The rear cover of a small motor drive on a robot's shin also carries the rotor's rear bearing and the motor's electronics. Datum: the housing's rear face, z = 0, with z outward.

- Housing: 82 mm outside, 70.06 mm bore, four M3 threads on a 76 mm circle, the first 45° from the cable socket. Two more, 22° either side of the cable socket, hold a cable clamp.
- Bearing: 20 × 32 × 7 mm, z = -10.5 to -3.5. Its outer ring turns. A 1 mm wave spring, 24.8 mm outside, presses its inner ring forward with 37 N.
- Motor winding ends at z = -2.5.
- Rotor parts up to 13.5 mm across turn inside the bearing.
- Circuit board: 64 mm, three M2.5 screws on a 56 mm circle, the first 60° from the socket, on a heat pad. Its cap is 68 mm across.
- Four wires in 4.5 mm bushes pass at radius 29.3 mm, at 228°, 240°, 252° and 264° from the socket.
- Outdoors, splashes. 40 a year.

Since the bearing's outer ring turns with the rotor, the fixed part has to be a stub inside it. The stub is 19.99 mm, so the inner ring can slide under the wave spring. A 14 mm bore clears the rotor parts and leaves 3 mm of wall. A 24.8 mm shoulder backs the spring.

The stub and the 70.08 mm spigot set the rotor's centre in the stator, so both are turned in one chucking. The spigot is 1.5 mm high, a light press in the housing, and stays 1 mm off the winding.

On the outside a recess 68.5 mm wide and 1.5 mm deep centres the cap and gives its sealant an edge. The floor under the board is 3 mm thick, enough for the M2.5 threads. The board's heat goes through this floor to the housing, which asks for aluminium. I use 7075-T6, anodised, with all holes drilled in a jig. The stub and the spigot are masked: a coat of 0.01 mm would add about as much to their diameters, and the inner ring would no longer slide.

CAD program (CadQuery, mm):

```python
"""Ankle end shield. z = 0 is the drive's output face, 74.5 in front of the housing's rear face; z points outward, and x to the cable socket."""

import cadquery as cq

CLEARANCE = {3: 3.4}
BOND = 0.06
PRESS = 0.02
LEAD_IN = 0.5

SPIGOT = 1.5
LEAD_ANGLE = 240
BUSH_D = 3
WAVE_T = 1  # a wave spring's fitted height

driver_d = 64
driver_screw_m, driver_screw_circle, driver_screw_count = 2.5, 56, 3
lead_r = 28.8  # where the motor's leads come through the shield
lead_step = 12
lead_d = 1.5

od = 82
motor_od = 70
motor_length = 28  # over both end windings
main_width = 10
seal_width = 4
gear_faces = (14, 6)
bearing_bore, bearing_width = 20, 7
wave_od = 24.8
shank = 12  # of the input sun
rear_m, rear_circle, rear_count = 3, 76, 4
shield = 3
grip_angle = 22  # of a cable grip's own two screws, to each side of the socket

bearing_z = seal_width + 2
ring_z = bearing_z + main_width
ring_end = ring_z + sum(gear_faces) + 7
winding_z = ring_end + 1
winding_end = winding_z + motor_length
spring_z = winding_end - WAVE_T
housing_end = winding_end + 1 + SPIGOT
length = housing_end + shield
floor_z = length - SPIGOT
cap_d = driver_d + 4


def end_shield():
    """Carries the rotor's rear bearing on a stub, and the driver board over a recess for its cap."""
    face, stub = housing_end - SPIGOT, spring_z - bearing_width
    hollow_r = max(bearing_bore - 6, shank + 2) / 2
    seat_r = (bearing_bore - 0.01) / 2
    spigot_r = (motor_od + BOND + PRESS) / 2
    recess_r = (cap_d + 0.5) / 2

    body = (
        cq.Workplane("XZ")
        .polyline([
            (hollow_r, stub),
            (seat_r - 0.3, stub),
            (seat_r, stub + 0.3),
            (seat_r, winding_end),
            (wave_od / 2, winding_end),
            (wave_od / 2, face),
            (spigot_r - 0.3, face),
            (spigot_r, face + 0.3),
            (spigot_r, housing_end),
            (od / 2, housing_end),
            (od / 2, length - LEAD_IN),
            (od / 2 - LEAD_IN, length),
            (recess_r, length),
            (recess_r, floor_z),
            (hollow_r, floor_z),
        ])
        .close()
        .revolve(360, (0, 0, 0), (0, 1, 0))
    )

    rim = cq.Workplane("XY", origin=(0, 0, length))
    rear_holes = (
        rim.polarArray(rear_circle / 2, 180 / rear_count, 360, rear_count)
        .circle(CLEARANCE[rear_m] / 2)
        .extrude(-shield)
    )
    grip_holes = (
        rim.polarArray(rear_circle / 2, -grip_angle, 2 * grip_angle, 2, fill=False)
        .circle(CLEARANCE[3] / 2)
        .extrude(-shield)
    )

    floor = cq.Workplane("XY", origin=(0, 0, floor_z))
    driver_holes = (
        floor.polarArray(driver_screw_circle / 2, 180 / driver_screw_count, 360, driver_screw_count)
        .circle(driver_screw_m / 2)
        .extrude(-shield)
    )
    # Set a little outward, toward the windings that the leads come from.
    bush_holes = (
        floor.polarArray(lead_r + 0.35 * lead_d, LEAD_ANGLE - lead_step, lead_step, 4, fill=False)
        .circle((lead_d + BUSH_D + 0.1) / 2)
        .extrude(-shield)
    )

    return body.cut(rear_holes).cut(grip_holes).cut(driver_holes).cut(bush_holes)


result = end_shield()
```
